Links a robot's hub-motor wheel to two swing arms and a shock absorber. Datum: the axle; x rearward, y up, in mm.

- Axle: 15.98 diameter, fixed, with a flat underneath 6.5 from its centre. A clamp plate, 54 long and 20 wide, presses on that flat with two M6 screws at x ±18.
- Arm joints at (-43, 93.5) and (-90, 13.5): 8 mm bolts in clevises 22.3 wide. Flanged bushes, 10 outside, with flanges 1 thick; each joint swings ±8.3 degrees.
- Shock eye at (-1.2, 45.5): 12 wide, 8 in radius, on an 8 mm pin. The shock leans 20 degrees rearward, and its spring seat is 36 across.
- Loads: 1324 N upward at the tyre, 44 outboard of the part's middle; motor torque 18 N m at peak.
- The wheel must come off with its leads, which leave through the axle's end.
- 400 a year.

All the interfaces are parallel bores, so this is a flat part: milled from aluminium plate, with both faces machined to 20 mm. With two bush flanges that makes 22 mm, and 0.3 mm of play in the clevis. The bores are reamed in one set-up, because their spacing keeps the two arms parallel.

The foot is cut off 5.5 mm below the axle's centre, which opens the 16 mm bore downward. The axle's flat then stands 1 mm proud, so the clamp grips the axle and not the foot. At 18 N m the flat's edge pushes with about 3.9 kN, which two M6 screws can hold; their threads are 14 mm deep. With the clamp off, the leads drop out through the open foot.

Bosses of 12 mm radius surround the arm joints. A slot 12.4 mm wide takes the shock's eye, with 2.5 mm below it to swing. The neck to the upper joint stands ahead of the spring seat, clear of it.

CAD program (FreeCAD, mm):

```python
"""Wheel upright. Both sides are faced: with two bush flanges it is 22 thick, in clevises of 22.3."""

import math
import FreeCAD as App
import Part
from FreeCAD import Vector

PIVOT_Y = -128
PIVOT_Z = 176
LOW_PIVOT_Y, LOW_PIVOT_Z = -175, 96
PIVOTS = [(PIVOT_Y, PIVOT_Z), (LOW_PIVOT_Y, LOW_PIVOT_Z)]
ARM_L = 85
BUSH_D = 10
LEAD_IN = 0.4
UPRIGHT_T, UPRIGHT_BOSS_R, UPRIGHT_LUG_R, UPRIGHT_FILLET = 20, 12, 10, 6.5
UPRIGHT_FOOT = 27
UPRIGHT_FOOT_Z = -5.5
CLAMP_SCREW_Y = 18
UPRIGHT_THREAD = 14
UPRIGHT_BACK, UPRIGHT_NECK, UPRIGHT_CHEST = [(UPRIGHT_FOOT, 20), (8, 42), (-46, 42)], 76, (-74, 42)
SHOCK_SLOT_W, SHOCK_SLOT_FRONT, SHOCK_SLOT_Z, SHOCK_SLOT_R = 12.4, -14, 35, 4.5
EYE_Y = 33
EYE_Z = 222
EYE_D = 8
SHOCK_L = 100
SHOCK_LEAN = 20
LOW_EYE_Y = EYE_Y - SHOCK_L * math.sin(math.radians(SHOCK_LEAN))
LOW_EYE_Z = EYE_Z - SHOCK_L * math.cos(math.radians(SHOCK_LEAN))
WHEEL_R = 82.5
AXLE_D = 16


def corners(solid, *points):
    """The edges across the thickness of a solid that lie at these points."""
    return [min(solid.Edges, key=lambda e: e.CenterOfMass.distanceToPoint(Vector(*p, 0))) for p in points]


UPPER_JOINT, LOWER_JOINT = [(y + ARM_L, z - WHEEL_R) for y, z in PIVOTS]
UPRIGHT_EYE = (LOW_EYE_Y, LOW_EYE_Z - WHEEL_R)
UPRIGHT_BORES = {AXLE_D: [(0, 0)], BUSH_D: [UPPER_JOINT, LOWER_JOINT], EYE_D: [UPRIGHT_EYE]}


def upright_blank(foot=UPRIGHT_FOOT_Z):
    """The wheel upright's outline at full thickness, about the axle: x runs rearward and y up."""
    (top_x, top_y), (low_x, low_y), r = UPPER_JOINT, LOWER_JOINT, UPRIGHT_BOSS_R
    neck = [(top_x + r, UPRIGHT_NECK), (top_x + r, top_y), (top_x - r, top_y), (top_x - r, UPRIGHT_NECK)]
    beam = [(UPRIGHT_CHEST[0], low_y + r), (low_x, low_y + r), (low_x, low_y - r), (-UPRIGHT_FOOT, low_y - r)]
    lug_root = (UPRIGHT_EYE[0] - UPRIGHT_LUG_R, UPRIGHT_BACK[2][1])

    z = -UPRIGHT_T / 2
    back = [*beam[2:], (-UPRIGHT_FOOT, foot), (UPRIGHT_FOOT, foot), *UPRIGHT_BACK, *neck[:2]]
    front = [*neck[2:], UPRIGHT_CHEST, *beam[:2]]
    back_line = Part.makePolygon([Vector(*p, z) for p in back])
    front_line = Part.makePolygon([Vector(*p, z) for p in front])
    top = Part.Arc(Vector(*neck[1], z), Vector(top_x, top_y + r, z), Vector(*neck[2], z)).toShape()
    low = Part.Arc(Vector(*beam[1], z), Vector(low_x - r, low_y, z), Vector(*beam[2], z)).toShape()
    side = Part.Face(Part.Wire(back_line.Edges + [top] + front_line.Edges + [low]))
    blank = side.extrude(Vector(0, 0, UPRIGHT_T))

    lug = Part.makeCylinder(UPRIGHT_LUG_R, UPRIGHT_T, Vector(*UPRIGHT_EYE, z))
    lug.rotate(Vector(*UPRIGHT_EYE, 0), Vector(0, 0, 1), -90)  # keeps the seam inside the body
    blank = blank.fuse(lug).removeSplitter()

    blank = blank.makeFillet(10, corners(blank, UPRIGHT_BACK[0], neck[0], neck[3]))
    return blank.makeFillet(
        UPRIGHT_FILLET,
        corners(blank, UPRIGHT_BACK[1], lug_root, UPRIGHT_BACK[2], beam[0], beam[3]),
    )


part = upright_blank()

cutters = []
for d, centres in UPRIGHT_BORES.items():
    for centre in centres:
        cutters.append(Part.makeCylinder(d / 2, UPRIGHT_T + 2, Vector(*centre, -UPRIGHT_T / 2 - 1)))
        cutters.append(Part.makeCone(d / 2, d / 2 + LEAD_IN, LEAD_IN, Vector(*centre, UPRIGHT_T / 2 - LEAD_IN)))

slot = Part.makeBox(
    2 * UPRIGHT_FOOT, UPRIGHT_FOOT, SHOCK_SLOT_W, Vector(SHOCK_SLOT_FRONT, SHOCK_SLOT_Z, -SHOCK_SLOT_W / 2)
)
slot_corners = [e for e in slot.Edges if abs(e.Vertexes[0].Y - e.Vertexes[1].Y) > 1]
cutters.append(slot.makeFillet(SHOCK_SLOT_R, slot_corners))

for x in (-CLAMP_SCREW_Y, CLAMP_SCREW_Y):
    cutters.append(Part.makeCylinder(6 / 2, UPRIGHT_THREAD, Vector(x, UPRIGHT_FOOT_Z, 0), Vector(0, 1, 0)))  # M6

for cutter in cutters:
    part = part.cut(cutter)

result = part.removeSplitter()
Part.show(result)
```
